- The plate joins two frame tubes on one side of a robotic walker and carries that side's wheel and drive. The same plate must serve left and right.
- Datum: axle centre; x to the rear along the tubes, which rise 2.4 degrees toward the front; z up, square to x.
- Upper tube: 22 mm diameter, axis at z = 75. Lower tube: 20 mm, axis at z = -71. Both are stainless steel 304 and run straight from about x = -220 to 45.
- Bearing housing: 42 mm pilot through the plate, 76 mm flange on the outside. On a 60 mm circle, 60 degrees apart: three M6 screws passing through, two M5 screws that end in this plate, one 4 mm dowel. The first M6 lies 17.6 degrees below the rearward direction; the dowel is opposite it.
- Drive cover: two M4 screws at x = ±30, z = 44.
- Load: 620 N up, 50 mm outboard, plus 300 N sideways at the floor, 110 mm below.
- Four a year, indoors.

A flat plate between the tubes does the whole job, so this is one laser-cut blank of 4 mm S355, 267 x 125 mm, welded along both tubes with 309L filler, because they are stainless. It ends where their straight runs end.

The wheel tries to twist the plate out of its plane: 620 N × 50 mm + 300 N × 110 mm = 64 N·m. Say half goes up and half down through a strip 90 mm wide. The two 4.5 mm cover holes leave 81 mm of the upper strip, so its section modulus is 81 × 4² / 6 = 216 mm³ and the stress is 32,000 / 216 = 148 MPa. That leaves a factor of 2.4 in S355.

The bore is 42.2 mm, a close fit on the pilot. The dowel hole is 4.3 mm, because the dowel only passes through here and aligns the parts on either side. The two M5 holes are threaded in the plate, so the wheel's spindle can be fixed before the gearmotor is offered up. With no bends and all holes straight through, the plate has no inner or outer face and suits either side.

The part in FreeCAD (millimetres):

```python
"""Side plate. Fills the space between the upper tube (ARCH) and the lower tube (RAIL), and carries a drive.

Drawn flat, with the axle centre as origin: x is the brief's x, y is the brief's z.
"""

from math import cos, radians, sin
import FreeCAD as App
import Part
from FreeCAD import Vector

SIDE_TILT = 2.4  # the side rails rise toward the front
SIDES = (-1, 1)  # left, right
ARCH_D = 22
ARCH_UP = 75
RAIL_D = 20
RAIL_DOWN = 71
PLATE_T, PLATE_FRONT, PLATE_REAR = 4, -222, 45
MOTOR_TILT = 20
CASE_PCD = 60
PILOT_D = 42
DOWEL_D = 4
DOWEL_ANGLE = 180
SPINDLE_SCREW_ANGLE = 60
COVER_SCREW_X, COVER_SCREW_UP = 30, 44  # hexagon heads, which a spanner reaches behind the wheel
CLEAR = {3: 3.4, 4: 4.5, 5: 5.5, 6: 6.6, 8: 9}


def ring(diameter, count, start=0):
    return [Vector(diameter / 2 * cos(a := radians(start + 360 * k / count)), diameter / 2 * sin(a), 0) for k in range(count)]


def hole(spot, diameter):
    return Part.makeCylinder(diameter / 2, PLATE_T + 2, Vector(spot.x, spot.y, -PLATE_T / 2 - 1))


CASE_SCREWS, DOWEL = ring(CASE_PCD, 3), ring(CASE_PCD, 1, DOWEL_ANGLE)
SPINDLE_SCREWS = [ring(CASE_PCD, 1, k * SPINDLE_SCREW_ANGLE)[0] for k in SIDES]
CASE_ON_PLATE = App.Rotation(Vector(0, 0, 1), SIDE_TILT - MOTOR_TILT)

low, high = RAIL_D / 2 - RAIL_DOWN, ARCH_UP - ARCH_D / 2
plate = Part.makeBox(PLATE_REAR - PLATE_FRONT, high - low, PLATE_T, Vector(PLATE_FRONT, low, -PLATE_T / 2))

holes = [hole(Vector(0, 0, 0), PILOT_D + 0.2)]
for places, d in ((CASE_SCREWS, CLEAR[6]), (SPINDLE_SCREWS, 5), (DOWEL, DOWEL_D + 0.3)):
    holes += [hole(CASE_ON_PLATE.multVec(place), d) for place in places]
holes += [hole(Vector(k * COVER_SCREW_X, COVER_SCREW_UP, 0), CLEAR[4]) for k in SIDES]

result = plate.cut(holes)
Part.show(result)
```
